A 240 V power supply stands over a steel sheet in a stage light, and this part keeps a stray lead or a lost screw from joining its solder side to the steel. Positions are from the centre of the sheet's 81 mm square fan opening. The supply's board, 101.6 x 50.8 mm, is centred at (0, 44) and stands 19 mm above the sheet on four spacers, 4.2 mm thick, at x ±47.6 and y 21.75 and 66.25. The board overlaps the opening, which must stay free for air and for taking out the fan. Screw heads 5.6 mm across lie at (±60.6, 35). The air is warm and the part must not feed a fire. One per light, 20,000 a year.

The air gap of almost 19 mm already insulates in normal use, so a thin cover on the steel is enough. It is flame-retardant polycarbonate film, 0.5 mm thick, with adhesive on its back, so it needs no fixings of its own.

The blank is 107.6 x 57.8 mm and reaches at least 2.5 mm beyond the board on every side, yet stays 4 mm clear of the screw heads. Where it meets the fan opening it is cut back to the same edge, which leaves a U with two legs beside the fan.

The spacer holes are 4.8 mm, 0.3 mm clear all round, so the film drops over the spacers and they locate it. The narrowest strip beside a hole is just over 3 mm, wide enough to cut cleanly on a steel rule.

The model, in FreeCAD:

```python
"""Insulator. Film under the power supply, cut back round the fan."""

import FreeCAD as App
import Part
from FreeCAD import Vector

SPACER_D = 4.2
FAN_SIDE = 80
FAN_PLAY = 0.5
FAN_NOTCH = 8
BAY_Y = 44
BAY_PITCH = (95.2, 44.5)
SUPPLY_SIZE = (101.6, 50.8)
INSULATOR_T = 0.5


def grid(pitch, centre=(0, 0)):
    return [(centre[0] + i * pitch[0] / 2, centre[1] + j * pitch[1] / 2) for i in (-1, 1) for j in (-1, 1)]


BAY_SPACERS = grid(BAY_PITCH, (0, BAY_Y)) + grid(BAY_PITCH, (0, -BAY_Y))
INSULATOR_HOLES = [(SPACER_D + 0.6, BAY_SPACERS[:4])]


def sheet(length, width, thickness, centre=(0, 0)):
    corner = Vector(centre[0] - length / 2, centre[1] - width / 2, 0)
    return Part.makeBox(length, width, thickness, corner)


def round_corners(shape, radius):
    upright = [e for e in shape.Edges if abs(e.tangentAt(e.FirstParameter).z) > 0.999]
    return shape.makeFillet(radius, upright)


def plate(outline, holes, thickness):
    flat = outline
    for d, places in holes:
        flat = flat.cut([Part.makeCylinder(d / 2, thickness, Vector(x, y, 0)) for x, y in places])
    return flat


def fan_opening(thickness):
    """The fan comes out through it to the rear; its leads lie in the notch."""
    side = FAN_SIDE + 2 * FAN_PLAY
    opening = sheet(side, side, thickness)
    notch = sheet(FAN_NOTCH, FAN_NOTCH, thickness, (FAN_SIDE / 2 + FAN_PLAY, 0))
    return round_corners(opening.fuse(notch).removeSplitter(), 1.5)


film = sheet(SUPPLY_SIZE[0] + 6, SUPPLY_SIZE[1] + 7, INSULATOR_T, (0, BAY_Y - 1))
film = round_corners(film, 4).cut(fan_opening(INSULATOR_T))

result = plate(film, INSULATOR_HOLES, INSULATOR_T)
Part.show(result)
```
